Fixed half of a roller-guided cross stage, with its drive at -x; 40 a year, plus a mirrored version. Datum: underside centre, y along travel.
- Saddle below, 32 x 82: M2 threads on 26.2 x 73; 2 mm dowels (-13, ±30), standing 2.7 high; a pocket 1 deep, x -7 to 9, y ±39.5, for the heads of board and clamp screws, which reach z -0.7.
- Centre guide bar 7.8 x 80, underside z 4, M2 screws at y ±10, ±30; it must be squared.
- Slide above, ±31 travel: roof z 9, bars down to z 4.5, a side wall at +x down to 4.3. Its 2 mm limit pin at x 13.5 reaches z 3.
- Drive 4.4 high at z 6.1, seat x -13, y -23.5 to 18; M2 screw at y 15, M4 x 0.5 spring screw at y -15. Its tip presses the slide's bar toward +x with 56 N; the thrust along y is 7.5 N.
- Sensor board below: seat z 1.6, 9 wide, centre x 6.35, y -12 to 15.5, M1.6 screws at y -9.5, 7.5, looking up.
- Cable clamp 16 x 5, M1.6 screws (±3.5, 36.5). It grips two 1.8 cables, the board's at x 6.35 and the drive's at x -6.35; the drive's leads come down through the floor.

It is a 4 mm floor with a wall on the drive's side only, because the slide brings its own wall on the other. I mill it from 6061, from above, below and the drive's side.

The wall is 7 thick and ends at z 8.7, 0.3 under the slide. The drive's bay leaves 3 mm of it outside, threaded for the spring screw. The foot rests on a floor at z 3.9. Under the lever the floor drops to 3.6, so the lever floats.

A step 0.3 high at x -3.9 squares the centre bar and still passes 0.2 under the moving bar. The limit pin runs in a slot 64 long and 2.5 wide, which ends the travel at ±31.

The board's pocket, cable grooves and clamp seat are cut from below, with windows through the floor for the head and for the drive's leads. The dowel holes are 2.03, so the base slips over its pins. The mirrored version also gets a 3.2 key hole.

CAD program (CadQuery, mm):

```python
"""Left cross base. The wall that holds the drive stands at +x for hand 1, at -x for hand -1."""

import cadquery as cq

SEATS = {1.6: (2, 3.4, 1.7), 2: (2.2, 4.2, 2.2), 4: (4.5, 8, 3.5)}  # by thread: clearance hole, counterbore, its depth
SINK_D = 4.6
TAP_DEEP = 5
CORNER_R = 2.2
PIN_D, PIN_DEEP = 2, 3.5  # ISO 2338 m6 pins, pressed into saddle and slide; depth of the dowel holes here
PIN_SLIP = 2.03  # oversize dowel reamer: the storey above slips over its two dowels
LIMIT_OUT = 1.3
LIMIT_SLOT, LIMIT_ROOM = 2.5, LIMIT_OUT + 0.2  # a limit pin in a slot ends each roller guide's travel
LONG_BAR = 80
BAR_W = 3.9
BAR_H = 4.5
BAR_SEAT = 2.5
GUIDE_W = 17
CENTRE_GRID = (1, 20, 1, 4)
CROSS_SCALE = (3.5, LONG_BAR, 0.2)
STAGE_W = 32
STAGE_L = 82
FLOOR_T = 4
WINDOW_W = 18
SEAM = 0.3
ROOF_Z = FLOOR_T + 2 * BAR_SEAT
WALL_T = (STAGE_W - WINDOW_W) / 2
RELIEF_W, RELIEF_DEEP = 11, 0.6
BASE_GRID, BASE_DOWELS = (26.2, 73, 2, 2), [(13, -30), (13, 30)]
DATUM_H, LIMIT_X = 0.3, -13.5  # the shoulder that squares the centre bar, and the limit pin
DRIVE_H = 4.5
FRAME_T = 4.4
DRIVE_SCREW_X = 15
HEEL_X = 18
TOE_X = 13
Y_CUP = -15  # the spring's place in a cross stage: 56 N at the tip, 11 N of friction at 0.2
PRELOAD_D = 4
Y_DRIVE_L = 26
LEVER_PLAY = 0.3
Y_DRIVE_Z = 6.1
BOARD_W = 9
BOARD_TAIL = -12
BOARD_NOSE = 15.5
BOARD_HOLES, BOARD_LAND, BOARD_PLAY, FAN_L = (-9.5, 7.5), 2.7, 0.2, 4
SENSOR_X, SENSOR_H, SENSOR_GAP = GUIDE_W / 2 - BAR_W + CROSS_SCALE[0] / 2, 0.9, 1.8  # in a cross stage, on the side away from the tip
Y_BOARD_Z = ROOF_Z - BAR_H - CROSS_SCALE[2] - SENSOR_GAP - SENSOR_H
GROOVE_W = 2
GROOVE_DEEP = 1.5
CLAMP_L = 16
CLAMP_W = 5
CLAMP_GRID = (7, 1, 2, 1)
Y_CLAMP_Y = 36.5
Y_LEAD_BAY = (5, 1.5, 12.5, 12.5)
Y_TRAVEL = 31
UP = (True, True, False)


def sensor_bays(hand, clamp_y, leads):
    """Pockets (x0, y0, x1, y1) for an axis's board and cables, each with its depth beyond the board's seat."""
    x0, x1, clamp = -SENSOR_X - BOARD_W / 2 - BOARD_PLAY, -SENSOR_X + BOARD_W / 2 + BOARD_PLAY, CLAMP_L / 2 + BOARD_PLAY
    bays = {"board's bed": ((x0, BOARD_TAIL - 1, x1, BOARD_NOSE + FAN_L), 0),
            "head's window": ((x0, BOARD_HOLES[0] + BOARD_LAND, x1, BOARD_HOLES[1] - BOARD_LAND), SENSOR_H + SENSOR_GAP),
            "solder bay": ((x0, BOARD_HOLES[1] + BOARD_LAND, x1, BOARD_NOSE + FAN_L), GROOVE_DEEP),
            "leads' bay": leads,
            "clamp's seat": ((-clamp, clamp_y - CLAMP_W / 2 - BOARD_PLAY, clamp, clamp_y + CLAMP_W + CORNER_R), 0)}
    return {title: (handed(bay, hand), deep) for title, (bay, deep) in bays.items()}


def grooves(hand, clamp_y, lead_bay):
    """The ends of the sensor cable's groove, and of the drive cable's."""
    return [[(hand * x, y - GROOVE_W), (hand * x, clamp_y + CLAMP_W + GROOVE_W)] for x, y in ((-SENSOR_X, BOARD_NOSE + FAN_L), (SENSOR_X, lead_bay[3]))]


def handed(bay, hand):
    return hand * bay[0], bay[1], hand * bay[2], bay[3]


def pocket(bay, z0, z1, radius=CORNER_R):
    x0, y0, x1, y1 = bay
    return (
        cq.Workplane("XY", origin=((x0 + x1) / 2, (y0 + y1) / 2, z0))
        .rect(abs(x1 - x0), y1 - y0)
        .extrude(z1 - z0)
        .edges("|Z")
        .fillet(radius)
    )


Y_DRIVE_BAYS = {title: ((GUIDE_W / 2 - 0.5, start, GUIDE_W / 2 + DRIVE_H, end), Y_DRIVE_Z - FRAME_T / 2 - play) for title, start, end, play in (
    ("foot's seat", TOE_X - 5, HEEL_X + 2.5, 0), ("lever's bay", -Y_DRIVE_L, TOE_X + 0.5, LEVER_PLAY))}
hand = -1
Y_BAYS = sensor_bays(hand, Y_CLAMP_Y, (Y_LEAD_BAY, 2 * GROOVE_DEEP))

base = cq.Workplane("XY").box(STAGE_W, STAGE_L, FLOOR_T, centered=UP)
for width, height in (WALL_T, ROOF_Z - SEAM), (STAGE_W / 2 - BAR_W, FLOOR_T + DATUM_H):
    base = base.union(
        cq.Workplane("XY", origin=(hand * (STAGE_W - width) / 2, 0, 0)).box(width, STAGE_L, height, centered=UP)
    )
base = base.cut(cq.Workplane("XY").box(RELIEF_W, STAGE_L, RELIEF_DEEP, centered=UP))

# Bays for drive, board, cables and limit pin
for bay, floor in Y_DRIVE_BAYS.values():
    base = base.cut(pocket(handed(bay, hand), floor, ROOF_Z))
for bay, deep in Y_BAYS.values():
    base = base.cut(pocket(bay, 0, Y_BOARD_Z + deep))
for (x, start), (_, end) in grooves(hand, Y_CLAMP_Y, Y_LEAD_BAY):
    base = base.cut(
        cq.Workplane("XY", origin=(x, (start + end) / 2, 0))
        .slot2D(end - start + GROOVE_W, GROOVE_W, 90)
        .extrude(Y_BOARD_Z + GROOVE_DEEP)
    )
base = base.cut(
    cq.Workplane("XY", origin=(hand * LIMIT_X, 0, FLOOR_T + SEAM))
    .slot2D(2 * Y_TRAVEL + PIN_D, LIMIT_SLOT, 90)
    .extrude(-LIMIT_ROOM)
)

# Dowel holes from below, screw holes right through
base = base.cut(
    cq.Workplane("XY").pushPoints([(hand * x, y) for x, y in BASE_DOWELS]).circle(PIN_SLIP / 2).extrude(PIN_DEEP)
)
hole, bore, bore_deep = SEATS[2]
base = base.cut(cq.Workplane("XY").rarray(*BASE_GRID).circle(hole / 2).extrude(ROOF_Z))
base = base.cut(
    cq.Workplane("XY", origin=(0, 0, FLOOR_T - bore_deep)).rarray(*BASE_GRID).circle(bore / 2).extrude(ROOF_Z)
)
base = base.cut(cq.Workplane("XY").rarray(*CENTRE_GRID).circle(2 / 2).extrude(ROOF_Z))
base = base.cut(
    cq.Workplane("XY").pushPoints([(-hand * SENSOR_X, y) for y in BOARD_HOLES]).circle(1.6 / 2).extrude(ROOF_Z)
)
base = base.cut(
    cq.Workplane("XY", origin=(0, Y_CLAMP_Y, 0)).rarray(*CLAMP_GRID).circle(1.6 / 2).extrude(ROOF_Z)
)

# Drive screw and preload screw, from the wall's outer side
side = cq.Plane(origin=(hand * STAGE_W / 2, 0, Y_DRIVE_Z), xDir=(0, 1, 0), normal=(hand, 0, 0))
base = (
    base.copyWorkplane(cq.Workplane(side))
    .pushPoints([(DRIVE_SCREW_X, 0)])
    .cskHole(hole, SINK_D, 90, depth=TAP_DEEP)
    .pushPoints([(Y_CUP, 0)])
    .hole(PRELOAD_D, TAP_DEEP)
)

result = base
```
